- Adds magnetic back iron behind the magnets of an outer-rotor motor, without thickening its whole cup.
- The cup is drawn steel with a 1.2 mm wall and 61.6 mm inside diameter, and isn't machined here.
- Twenty magnets, 8 mm high, are glued to the ring's inside; their backs lie at radius 30.26 mm from the axis.
- 20 µWb passes from each magnet to either neighbour. Wall and ring together should stay near 1.6 T.
- A plastic ledge supports the ring level with the magnets' lower ends.
- Epoxy bonds ring, cup and magnets in one cure. Poor contact with the wall would push magnets toward the stator, which is only 0.3 mm away.
- Made for 200,000 motors a year.

The wall alone would carry 20 µWb / (1.2 × 8 mm) = 2.1 T. Half a millimetre more steel brings that to about 1.5 T, and leaves 0.02 mm for glue on each side.

A closed ring cut from tube would have to match a drawn wall that varies from cup to cup. A strip bent round with an open seam adapts to it: a mandrel spreads the ring against the wall while the epoxy sets. The seam is 0.4 mm wide. It goes behind the middle of a magnet, where the flux divides and none has to cross it.

The strip is 8 mm wide, the magnets' full height. Slit galvanised DX51D needs no plating afterwards, and a multi-slide parts and wraps it in one cycle with hardly any scrap. The ring weighs about 6 g.

The model, in FreeCAD:

```python
"""Flux ring. A rolled strip that lines the cup behind the magnets; its seam lies on +X."""

import math
import FreeCAD as App
import Part
from FreeCAD import Vector

CUP_D = 64
CUP_T = 1.2
CUP_IN_R = CUP_D / 2 - CUP_T
FLUX_RING_T = 0.5  # with the cup's wall, it carries the magnets' flux at about 1.5 T
FLUX_RING_GLUE = 0.02
FLUX_RING_R = CUP_IN_R - FLUX_RING_GLUE - FLUX_RING_T
FLUX_RING_SEAM = 0.4  # open, so that a mandrel can spread the ring to the drawn wall while the glue sets
MAGNET_H = 8

half = math.degrees(FLUX_RING_SEAM / 2 / FLUX_RING_R)
origin = Vector(0, 0, 0)
axis = Vector(0, 0, 1)
ring = Part.makeCylinder(FLUX_RING_R + FLUX_RING_T, MAGNET_H, origin, axis, 360 - 2 * half)
ring = ring.cut(Part.makeCylinder(FLUX_RING_R, MAGNET_H))

result = ring.rotated(origin, axis, half)
Part.show(result)
```
